The top jet of a diffusion pump should get the cleanest vapour, which rises at the centre of the boiler. This part gathers it and leads it into the jet's supply tube.

- Datum: the boiler's floor and axis.
- The part stands on the floor in a ring groove between radii 20 and 30 mm. The fins beside the groove are 6 mm high.
- Oil reaches the groove through three gaps, each 10 mm wide, in the outer fin. It must get inside whichever way the part is turned.
- At work the oil here is about 8 mm deep.
- The supply tube is 38 mm across. It comes down on the axis and ends 28 mm above the floor.
- The heater gives about 255 W inside this groove.
- Silicone oil up to 250 °C, in vacuum. The part must lift out by hand for cleaning.
- Quantity: 300 a year.

The part is a small open-bottomed cup, spun from 1 mm 304 and simply set down in its groove. Outside it measures 59.2 mm, which leaves 0.4 mm to the outer fin, so the groove centres it.

The roof's underside is 36 mm above the floor, and the supply tube dips 8 mm below it. The roof's hole is 38.8 mm, 0.4 mm clear all round, so the tube enters freely and little vapour slips past.

Oil comes in through twenty 3 mm holes round the foot. They stand 18° apart, while a 10 mm gap in the fin spans about 19° at that radius. At least one hole therefore faces each gap however the cup is turned.

The holes lie 1 to 4 mm above the floor. With 8 mm of oil they stay covered, so they pass oil but keep vapour from the outer boiler out. The roof's corner has a 3 mm inside radius for spinning.

The part in CadQuery (millimetres):

```python
"""Vapour bell. It stands over a seventh of the heater, and gathers that vapour for the top jet.

The origin is on the axis at the roof's underside; the boiler's floor is at z = -36.
"""

import cadquery as cq

SLIP = 0.4  # play of nested jet pieces, a side
SPIN_R = 3  # corner radius of a spun piece, in thicknesses
GROOVE_W = 10
GROOVE_R = 12
GROOVE_PITCH = 13
JET_T = 1
BELL_R, BELL_H = GROOVE_R + GROOVE_PITCH + GROOVE_W / 2 - SLIP - JET_T, 36
BELL_HOLE, BELL_HOLES, BELL_HOLE_Z = 3, 20, 2.5
VAPOUR_D = 38
TUBE_SEAT = VAPOUR_D / 2 + SLIP

inner = SPIN_R * JET_T
outer = inner + JET_T
bell = (
    cq.Workplane("XZ")
    .moveTo(TUBE_SEAT, 0)
    .lineTo(BELL_R - inner, 0)
    .tangentArcPoint((inner, -inner))
    .lineTo(BELL_R, -BELL_H)
    .lineTo(BELL_R + JET_T, -BELL_H)
    .lineTo(BELL_R + JET_T, -inner)
    .tangentArcPoint((-outer, outer))
    .lineTo(TUBE_SEAT, JET_T)
    .close()
    .revolve(360, (0, 0), (0, 1))
)

hole = cq.Workplane("YZ").circle(BELL_HOLE / 2).extrude(2 * JET_T, both=True).val()
holes = (
    cq.Workplane("XY", origin=(0, 0, -BELL_H + BELL_HOLE_Z))
    .polarArray(BELL_R, 0, 360, BELL_HOLES)
    .eachpoint(lambda loc: hole.moved(loc), useLocalCoordinates=True)
)

result = bell.cut(holes)
```
